One of two upright plates that form the beam under a robot's arm. Its datum is the turntable's axis, at the beam's underside.

- A floor, 6 mm thick, joins its inner face along the bottom, from 333 mm ahead to 189 behind.
- Shoulder pin: 12 mm, 339 ahead, 23 up.
- Rear anchor of the shoulder's actuator: a pressed 13 mm spacer, 199 behind, 101 up. The pull is 1 kN on this plate.
- Arm and load bend the beam with 94 N m at 68 ahead, shared by both plates.
- A slew stop strikes the outer face 257 ahead, in its lowest 10 mm, with 330 N.
- Air valve: M4 screws at 128 ahead, 46 up, and 112 ahead, 49 up.
- Terminal block: centred 105 behind, 62 up, rising 17° to the rear, with M4 screws 37 mm either side and a 20 mm lead hole.
- Five a year.

All the loads lie in the plate's own plane, apart from the stop's, so a flat laser-cut plate is enough. I use 4 mm 5052-H32, which welds to the floor.

Its height follows the two pins. It is 36 mm high at the nose, round the shoulder pin, and rises steadily to the anchor at the tail. At the turntable's front edge it is 68 mm high, and half of the 94 N m gives 47,000 / 3,080 = 15 MPa. The anchor presses on its hole with 1,000 / (13 × 4) = 19 MPa, with 6.5 mm or more of metal round it.

The lower edge is straight, so the slew stop meets a flat face close to the floor, which backs it up. Valve and terminal block screw into threads in the plate, with no brackets. The two pivot holes are reamed in line with the opposite plate once the beam is welded, since welding would pull them out of line.

CAD program (build123d, mm):

```python
"""Left beam side. x runs rearward and y up: the turntable's axis is at x = 41, the beam's underside at y = 324. z = 0 is the inner face."""

import math
from build123d import *

LEFT, RIGHT = -1, 1
LEAD_IN = 0.5  # the chamfer at the mouth of a bore that a pin, bush or sleeve enters
GROMMET_HOLE = 22
DISC_Z = 305
DISC_T = 19
BEAM_Z = DISC_Z + DISC_T
BEAM_T = 4
BEAM_NOSE = -313
BEAM_TAIL = 230
BEAM_OUTLINE = [(BEAM_NOSE, 360, 6), (BEAM_NOSE, BEAM_Z, 8), (BEAM_TAIL, BEAM_Z), (236, 396, 20), (254, 412, 10), (254, 434)]
BEAM_BACK = {LEFT: [(236, 440, 10), (212, 418, 10)], RIGHT: [(279, 492, 2), (224, 487, 2), (190, 415.5, 4)]}
VALVE_AT = (-76, 364)
VALVE_SCREWS = [(-11, 6), (5, 9)]
TERMINAL_AT = (146, 386)
TERMINAL_TILT = 17
TERMINAL_SCREWS = 74
TERMINAL_HOLE = 20
BEAM_EXIT = (-165, 350)
SHOULDER = (-298, 347)
PIVOT = 12
SHOULDER_ANCHOR = (240, 425)
SPACER = 13


def polar(r, angle, at=(0, 0)):
    return (at[0] + r * math.cos(math.radians(angle)), at[1] + r * math.sin(math.radians(angle)))


def bearing_of(a, b):
    return math.degrees(math.atan2(b[1] - a[1], b[0] - a[0]))


def turned(point, angle, at=(0, 0)):
    return polar(math.hypot(*point), bearing_of((0, 0), point) + angle, at)


DOWN = (Align.CENTER, Align.CENTER, Align.MAX)


def around(circles, on=Plane.XY):
    """The outline drawn tight round circles (x, y, r), anticlockwise; no r is a sharp corner, a negative r a hollow one."""
    circles = [(*c, 0)[:3] for c in circles]
    lines = []
    for a, b in zip(circles, circles[1:] + circles[:1]):
        out = bearing_of(a, b) - math.degrees(math.acos((a[2] - b[2]) / math.dist(a[:2], b[:2])))
        lines.append((polar(a[2], out, a), polar(b[2], out, b), out))
    edges = []
    for (x, y, r), before, after in zip(circles, lines[-1:] + lines, lines):
        if r:
            sweep = (after[2] - before[2]) % 360 - 360 * (r < 0)
            edges.append(Edge.make_three_point_arc(before[1], polar(r, before[2] + sweep / 2, (x, y)), after[0]))
        edges.append(Edge.make_line(after[0], after[1]))
    return on * Face(Wire(edges))


def outline(points, on=Plane.XY):
    """A polygon, anticlockwise; a third number rounds that corner."""
    circles = []
    for a, b, c in zip(points[-1:] + points, points, points[1:] + points[:1]):
        turn = (bearing_of(b, c) - bearing_of(a, b) + 180) % 360 - 180
        r = math.copysign((*b, 0)[2], turn)
        circles.append((*polar(r / math.cos(math.radians(turn / 2)), bearing_of(a, b) + 90 + turn / 2, b), r))
    return around(circles, on)


def face_at(axis, at, way=1):
    """The plane across an axis that looks along it, or against it; it keeps the other two coordinates in their order."""
    return lambda u, v: Plane({"x": (at, u, v), "y": (u, at, v), "z": (u, v, at)}[axis], z_dir=tuple(way * (a == axis) for a in "xyz"))


def holes(d, spots, depth, face):
    """Plain holes into a face."""
    with Locations(*[face(*spot) for spot in spots]):
        Cylinder(d / 2, depth, align=DOWN, mode=Mode.SUBTRACT)


def through(d, spots, axis="z"):
    holes(d, spots, 2000, face_at(axis, 1000))


def both_faces(axis, low, high):
    return [face_at(axis, low, -1), face_at(axis, high)]


def lead_ins(d, spots, faces):
    """Chamfers the mouths of bores."""
    with Locations(*[face(*spot) for face in faces for spot in spots]):
        Cone(d / 2 - LEAD_IN, d / 2 + LEAD_IN, 2 * LEAD_IN, align=DOWN, mode=Mode.SUBTRACT)


VALVE_SPOTS = [(VALVE_AT[0] + x, VALVE_AT[1] + z) for x, z in VALVE_SCREWS]
TERMINAL_SPOTS = [(way * TERMINAL_SCREWS / 2, 0) for way in (-1, 1)]
side = LEFT

with BuildPart() as part:
    extrude(outline(BEAM_OUTLINE + BEAM_BACK[side]), BEAM_T)
    through(PIVOT, [SHOULDER])
    through(SPACER, [SHOULDER_ANCHOR])
    for d, spot in ((PIVOT, SHOULDER), (SPACER, SHOULDER_ANCHOR)):
        lead_ins(d, [spot], [both_faces("z", 0, BEAM_T)[side == LEFT]])
    if side == LEFT:
        through(4, VALVE_SPOTS + [turned(spot, TERMINAL_TILT, TERMINAL_AT) for spot in TERMINAL_SPOTS])
        through(TERMINAL_HOLE, [TERMINAL_AT])
    else:
        through(GROMMET_HOLE, [BEAM_EXIT])

result = part.part
```
